Behind the cart's lifting module runs a bar that carries two rack sensors and a safety edge; design the bar. Positions count from its middle. Two brackets hold its front face at ±297 mm, each with a 14 mm passage for a cable.

The sensors are M12 x 1 barrels, 32 mm long. They look forward past the module, whose sides are at ±370 mm, so their axes lie at ±396 mm. Each glass stands 12 mm ahead of the bar's front face, and the cable must turn off behind. The safety edge is 850 mm long and 40 mm wide, and is bonded along the whole underside; its lead comes up at +255 mm. All leads are 3 mm thick and end in M8 plugs, 10 mm across; the edge's lead leaves it through a moulded outlet of 12 mm. Closing caps add 3 mm at each end.

Take a push of 500 N at either end. 200 a year.

Cables and sensor tails want to be inside, so the bar is a rectangular steel tube, 40 mm deep, 50 mm high and 3 mm thick. The depth suits the safety edge. It also leaves 17 mm behind the sensor's tail, which reaches 20 mm in, for the cable to turn. Sawn to 844 mm, the tube makes 850 mm with both end plugs.

Each sensor screws into an M12 x 1 thread in the front wall. Three turns are enough for a part of 20 g that a locknut secures. Its lead goes in first: the 10 mm plug passes the thread's 10.9 mm core. Holes of 14 mm at ±297 mm continue the brackets' passages, and one in the underside at +255 mm takes the edge's lead, so no cable hangs outside.

A push of 500 N acts 125 mm beyond the bracket. That is 62 N m, about 13 MPa at the cable hole. S235 welds to the brackets, and the bar is then powder coated.

The model, in CadQuery:

```python
"""Rear bar."""

import cadquery as cq

SIDES = (-1, 1)  # left, right
SENSOR_D = 12
ARM_X = 297
REAR_BAR_L = 844
REAR_BAR_H = 50
REAR_BAR_D = 40
REAR_BAR_T = 3
REAR_SENSOR_X = 396
REAR_LEAD_D = 14
BAR_EDGE_LEAD_X = 255
TUBE_R = 4.5


def box_tube(length, w, h, t, r):
    outer = cq.Workplane("XY").box(length, w, h).edges("|X").fillet(r)
    inner = cq.Workplane("XY").box(length, w - 2 * t, h - 2 * t).edges("|X").fillet(r - t)
    return outer.cut(inner)


part = box_tube(REAR_BAR_L, REAR_BAR_D, REAR_BAR_H, REAR_BAR_T, TUBE_R)

for x, d in ((REAR_SENSOR_X, SENSOR_D), (ARM_X, REAR_LEAD_D)):
    part = part.cut(
        cq.Workplane("XZ", origin=(0, -REAR_BAR_D / 2, 0))
        .pushPoints([(side * x, 0) for side in SIDES])
        .circle(d / 2)
        .extrude(-REAR_BAR_T)
    )

part = part.cut(
    cq.Workplane("XY", origin=(BAR_EDGE_LEAD_X, 0, -REAR_BAR_H / 2))
    .circle(REAR_LEAD_D / 2)
    .extrude(REAR_BAR_T)
)

result = part
```
